- z = 0: shoulder of the piece below, 42.5 across. z = 21.5: the shoulder this part offers to a light level.
- Job: holds the terminal board of a signal tower and carries its lights. Twists off for wiring.
- Joints, female below, male above; heights from each shoulder: spigot 34.6 across, 12.9 high, in 34.9; foot 37.1, 2 high, in 37.4; O-ring 36.5 x 1.5, squeezed to 1.2; lugs 37 across at 90°, 200°, 340°, heights 6 to 9.8; click nub at 277°, radius 18.1. Lock: 30° clockwise.
- Upright board on the axis: 29.2 x 1.6, top at z = 32.1; central hole 5.6 wide, z = 16.5 to 20; ears 33.4 across, with tops at 18.5 (+x), 16.2 (-x). One way round only. If a wire is pulled with 40 N, the piece below stops the board after 0.2 mm.
- Contacts and 1.6 wide posts enter from above on radii 5, 8.5, 12 and sweep 30° onto the board.
- 85 N sideways at z = 114; V-0; IP66.
- No mould lifters. 50,000 yearly.

Two joints and a board have to share one short cup. It is injection moulded in V-0 polycarbonate, as it surrounds the wiring. The ways into the lower joint are moulded; a T-slot cutter opens the three locking legs, since the mould cannot release them.

The board slides up two channels on the bore. A hook on each face catches in its hole. The hook arms are 2 mm thick and their barbs sit about 12.6 mm below the deck, so 0.8 mm of bending strains them by 1.5 × 2 × 0.8 / 12.6² = 1.5%. A window in the deck lets a plain pin form the tops of the barbs. On the -x side a key passes the short ear but stops the tall one, so a reversed board cannot latch.

The deck is 2 mm thick, with six curved slots 2.5 mm wide for contacts and posts. Ribs under it back the board against the contacts' push.

CAD program (CadQuery, mm):

```python
"""Upper base. The shoulder of the piece below, z = 0 in the brief, lies at z = SEAM_Z = 28.5 here."""

import cadquery as cq
from math import asin, cos, degrees, radians, sin, tan

DRAFT, WALL = 0.6, 2.0
STEP_DRAFT = 0.03  # mm, on the walls of low steps
PLAY, OVERTRAVEL = 0.15, 0.3  # a side in slip fits; past the click of a snap hook
TUBE_R = 20.0
CAP_R = 21.75
BASE_R, BASE_H, SEAM_Z, SEAM_EDGE = 21.25, 50.0, 28.5, 0.25
TWIST, ENTRY_PLAY = 30, 1.5  # degrees to lock; degrees to spare on each side of a lug's way in
SPIGOT_R, SPIGOT_H, SPIGOT_BORE_R, SHOULDER_T = 17.3, 12.9, 15.1, 2.6
PILOT_R, PILOT_H = 18.55, 2.0  # the spigot's foot centres the collar and carries the O-ring
SOCKET_R, RECESS_R = SPIGOT_R + PLAY, PILOT_R + PLAY
BAND_Z, RECESS_TOP = PILOT_H + 0.2, 10.0  # the band of the collar that holds the L-shaped recesses
DECK_Z = SPIGOT_H - WALL
LUGS = (90, 200, 340)  # unevenly spaced: at any wrong angle they stop the collar before its posts and springs reach the deck
LUG_R, LUG_Z, LUG_H, LUG_ARC, LUG_END_R = 18.5, 6.0, 3.8, 10, 3.0
LUG_PATH_R, WAY_ARC = RECESS_R - LUG_END_R, LUG_ARC + 9 + ENTRY_PLAY
RAMP_L, RAMP_RISE = 3.6, 0.75  # under each lug's nose; it draws the collar down on the O-ring
LEDGE_Z = LUG_Z + 0.04  # what lugs and ledges give under the seal's load
RIM_GAP = 0.1  # a collar's rim clears the shoulder, so that the O-ring alone presses the ledges against the lugs
GLAND_R, GLAND_H = 20.4, 1.2
NUB_ANGLE, NUB_R, NUB_TIP = 277, 18.1, 0.5
HOLD_FLANK, RIB_RAMP, RIB_CREST = 75, 10, 0.5  # the flanks' degrees from the tangent
TONGUE_ROOT, TONGUE_END, TONGUE_Z, TONGUE_TOP, TONGUE_GAP = -11.0, 4.0, 3.2, 9.6, 1.0
CONTACT_RADII, SLOT_W = (5.0, 8.5, 12.0), 2.5
POST_Y = 2.4
POST_W = 1.6
POST_L = 2.4
BOARD_T = 1.6
BASE_BOARD_W = 29.2
SHORT_EAR_TOP = 44.7
CATCH_Z, CATCH_W, CATCH_T, BARB_W = 48.5, 4.4, 2.1, 1.6
BARB = 0.8
BARB_H = 2.4
SLOT_RADII = [r + 0.1 for r in CONTACT_RADII]  # the springs stand beside the radial plane
FACE_Y = BOARD_T / 2


def lean(height, angle=DRAFT):
    return height * tan(radians(angle))


def socket_r(z):
    return SOCKET_R - lean(z - BAND_Z)


def polar(r, angle):
    return cq.Vector(r * cos(radians(angle)), r * sin(radians(angle)), 0)


def post_angles(r):
    """Where the guard post in the slot of this radius starts and ends."""
    start = degrees(asin(POST_Y / (r - POST_W / 2)))
    return start, start + degrees(POST_L / r)


def turned(*points, end=360):
    """An outline of (r, z) or (r, z, corner radius), revolved about the axis from the x axis to an angle."""
    outline = cq.Sketch().polygon([point[:2] for point in points + points[:1]])
    for r, z, radius in (point for point in points if len(point) == 3):
        outline = outline.reset().vertices(cq.selectors.NearestToPointSelector((r, z, 0))).fillet(radius)
    return cq.Workplane("XZ").placeSketch(outline.reset()).revolve(end, (0, 0, 0), (0, 1, 0))


def drafted(x0, x1, y0, y1, z0, z1):
    """A block that has these sides at z0 and narrows toward z1."""
    plane = cq.Plane(origin=((x0 + x1) / 2, (y0 + y1) / 2, z0), xDir=(1, 0, 0), normal=(0, 0, z1 - z0))
    return cq.Workplane(plane).rect(abs(x1 - x0), abs(y1 - y0)).extrude(abs(z1 - z0), taper=DRAFT)


def both_sides(body):
    return body.union(body.rotate((0, 0, 0), (0, 0, 1), 180))


def tracks(start, end, z, height):
    """At each lug, a curved stretch with round ends between two angles from its middle."""
    inner, outer = LUG_PATH_R - LUG_END_R, LUG_PATH_R + LUG_END_R
    flat = cq.Workplane("XY", origin=(0, 0, z))
    for angle in LUGS:
        a, b = angle + start, angle + end
        middle, corner = (a + b) / 2, polar(inner, a)
        flat = (
            flat.moveTo(corner.x, corner.y)
            .threePointArc(polar(inner, middle), polar(inner, b))
            .threePointArc(polar(LUG_PATH_R, b) + polar(LUG_END_R, b + 90), polar(outer, b))
            .threePointArc(polar(outer, middle), polar(outer, a))
            .threePointArc(polar(LUG_PATH_R, a) + polar(LUG_END_R, a - 90), corner)
            .close()
        )
    return flat.extrude(height)


def nub_outline(play=0):
    """The detent's nub from above: a steep flank that holds, and a flat one that leads in."""
    rise = 1.3
    corners = (NUB_R - rise, -rise / tan(radians(HOLD_FLANK)) - play), (NUB_R, -play), (NUB_R, NUB_TIP + 3 * play), (NUB_R - rise, NUB_TIP + rise + 3 * play)
    return [polar(x + play, NUB_ANGLE) + polar(y, NUB_ANGLE + 90) for x, y in corners]


def tongue_slot():
    """The U-shaped slot that frees the detent's tongue from the spigot's wall."""
    half = TONGUE_GAP / 2
    root, low, high, end = TONGUE_ROOT + half, TONGUE_Z - half, TONGUE_TOP + half, TONGUE_END + half
    return (
        cq.Workplane("XZ", origin=(0, -9, 0))
        .moveTo(root, low - half)
        .lineTo(end, low - half)
        .tangentArcPoint((half, half))
        .lineTo(end + half, high)
        .tangentArcPoint((-half, half))
        .lineTo(root, high + half)
        .tangentArcPoint((0, -TONGUE_GAP))
        .lineTo(end - half, high - half)
        .lineTo(end - half, low + half)
        .lineTo(root, low + half)
        .tangentArcPoint((0, -TONGUE_GAP))
        .close()
        .extrude(TUBE_R)
    )


def spigot():
    """The solid male half of the twist lock, on a shoulder at z = 0."""
    male = tracks(-LUG_ARC, LUG_ARC, LUG_Z, LUG_H).intersect(cq.Workplane("XY").circle(LUG_R).extrude(SPIGOT_H))
    ramp = (
        cq.Workplane("YZ")
        .polyline([(LUG_END_R - RAMP_L, LUG_Z), (LUG_END_R, LUG_Z), (LUG_END_R, LUG_Z + RAMP_RISE)])
        .close()
        .extrude(TUBE_R)
    )
    for angle in LUGS:
        male = male.cut(ramp.rotate((0, 0, 0), (0, 0, 1), angle + LUG_ARC))
    core = turned((0, 0), (PILOT_R + STEP_DRAFT, 0), (PILOT_R, PILOT_H, 0.2), (SPIGOT_R, PILOT_H),
                  (SPIGOT_R - lean(SPIGOT_H - PILOT_H), SPIGOT_H, 0.8), (0, SPIGOT_H))
    nub = cq.Workplane("XY", origin=(0, 0, TONGUE_Z)).polyline(nub_outline()).close().extrude(TONGUE_TOP - TONGUE_Z)
    return male.union(core).cut(tongue_slot()).union(nub)


def socket(depth):
    """The room in a collar, over a shoulder at z = 0: the gap under its rim, the O-ring's gland, the pilot's seat, the bore and its recesses."""
    crest = polar(SOCKET_R - 0.1, NUB_ANGLE - degrees((RIB_CREST + 0.1) / SOCKET_R))
    room = turned((0, 0), (CAP_R + 1, 0), (CAP_R + 1, RIM_GAP), (GLAND_R + STEP_DRAFT, RIM_GAP), (GLAND_R, GLAND_H, 0.2),
                  (RECESS_R + STEP_DRAFT, GLAND_H), (RECESS_R, BAND_Z), (SOCKET_R, BAND_Z), (socket_r(depth), depth), (0, depth))
    # the ways in for lugs and nub, and the nub's pocket behind the detent's rib
    nub_way = (
        cq.Sketch()
        .polygon([(0, 0), polar(2 * TUBE_R, NUB_ANGLE - TWIST - 2 * ENTRY_PLAY), crest + polar(TUBE_R, NUB_ANGLE - 90 + RIB_RAMP), crest, (0, 0)])
        .circle(LUG_R, mode="i")
    )
    room = room.union(cq.Workplane("XY", origin=(0, 0, BAND_Z)).placeSketch(nub_way).extrude(RECESS_TOP - BAND_Z, taper=DRAFT))
    ways = cq.Workplane("XY", origin=(0, 0, BAND_Z))
    for angle in LUGS:
        middle = angle - TWIST
        a, b = middle - WAY_ARC, middle + WAY_ARC
        corner = polar(10, a)
        ways = (
            ways.moveTo(corner.x, corner.y)
            .lineTo(polar(RECESS_R, a).x, polar(RECESS_R, a).y)
            .threePointArc(polar(RECESS_R, middle), polar(RECESS_R, b))
            .lineTo(polar(10, b).x, polar(10, b).y)
            .close()
        )
    ways = ways.polyline(nub_outline(play=0.12)).close().extrude(RECESS_TOP - BAND_Z, taper=DRAFT)
    return room.union(ways).union(tracks(-TWIST + LUG_ARC, LUG_ARC, LEDGE_Z, RECESS_TOP - LEDGE_Z))


def deck_room(bore_r):
    """The room under a spigot's deck, from a bore below its shoulder at z = 0, with the slots and the ribs behind the contact pads."""
    knee = bore_r - SPIGOT_BORE_R - SHOULDER_T
    room = turned((0, -SHOULDER_T), (bore_r, -SHOULDER_T), (SPIGOT_BORE_R, knee, 1.0), (SPIGOT_BORE_R - lean(DECK_Z - knee), DECK_Z, 0.5), (0, DECK_Z))
    rib = drafted(3.5, SPIGOT_BORE_R + 0.5, -FACE_Y - 0.1, -FACE_Y - 1.4, DECK_Z, DECK_Z - 4)
    hollow = room.cut(both_sides(rib.faces("<Z").edges(">Y").chamfer(0.6)))
    for r in SLOT_RADII:  # curved slots for the springs and guard posts of the module above
        inner, outer, arc = r - SLOT_W / 2, r + SLOT_W / 2, post_angles(r)[1] + TWIST + ENTRY_PLAY + degrees(0.4 / r)
        hollow = hollow.union(both_sides(turned((inner, DECK_Z), (outer, DECK_Z), (outer, SPIGOT_H), (inner, SPIGOT_H), end=arc)))
    return hollow


def rails(x0, x1, gap, top, bottom):
    """Two channels on the bore that open downward, from their half gap at the top."""
    far = gap + 1.3 + 2 * lean(top - bottom)
    return both_sides(drafted(x0, x1, gap, far, top, bottom).union(drafted(x0, x1, -gap, -far, top, bottom)))


def catch_window():
    """The opening in the base's deck over the barbs that hold its board."""
    half = FACE_Y + PLAY + lean(BASE_H + SPIGOT_H - CATCH_Z)
    return drafted(-CATCH_W / 2 - 0.2, CATCH_W / 2 + 0.2, -half, half, BASE_H + SPIGOT_H, CATCH_Z)


def make_upper_base():
    depth, arm_y, tip = BASE_H - SHOULDER_T - SEAM_Z, FACE_Y + PLAY, CATCH_Z - BARB_H
    base = (
        cq.Workplane("XY", origin=(0, 0, SEAM_Z))
        .circle(BASE_R)
        .extrude(BASE_H - SEAM_Z)
        .faces("<Z")
        .edges()
        .chamfer(SEAM_EDGE)
        .cut(socket(depth).translate((0, 0, SEAM_Z)))
        .union(spigot().translate((0, 0, BASE_H)))
        .cut(deck_room(socket_r(depth)).translate((0, 0, BASE_H)))
    )
    # channels, key and a snap hook on each face of the board
    base = (
        base.union(rails(BASE_BOARD_W / 2 - 1.3, SPIGOT_BORE_R + 1.2, arm_y, BASE_H + DECK_Z, BASE_H - 0.6))
        .union(drafted(-SOCKET_R - 1, -SPIGOT_BORE_R - 0.3, -FACE_Y, FACE_Y, BASE_H - 0.2, SHORT_EAR_TOP + OVERTRAVEL + 0.1))
        .union(both_sides(drafted(-CATCH_W / 2, CATCH_W / 2, FACE_Y, arm_y + CATCH_T, BASE_H + DECK_Z, tip)))
        .cut(catch_window())
    )
    barb = (
        cq.Workplane("YZ", origin=(CATCH_W / 2 - 0.2, 0, 0))
        .polyline([(FACE_Y - BARB, CATCH_Z), (FACE_Y - BARB, CATCH_Z - 0.4), (arm_y + 0.3, tip), (arm_y + 0.3, CATCH_Z)])
        .close()
        .extrude(-BARB_W)
    )
    return base.union(both_sides(barb))


result = make_upper_base()
```
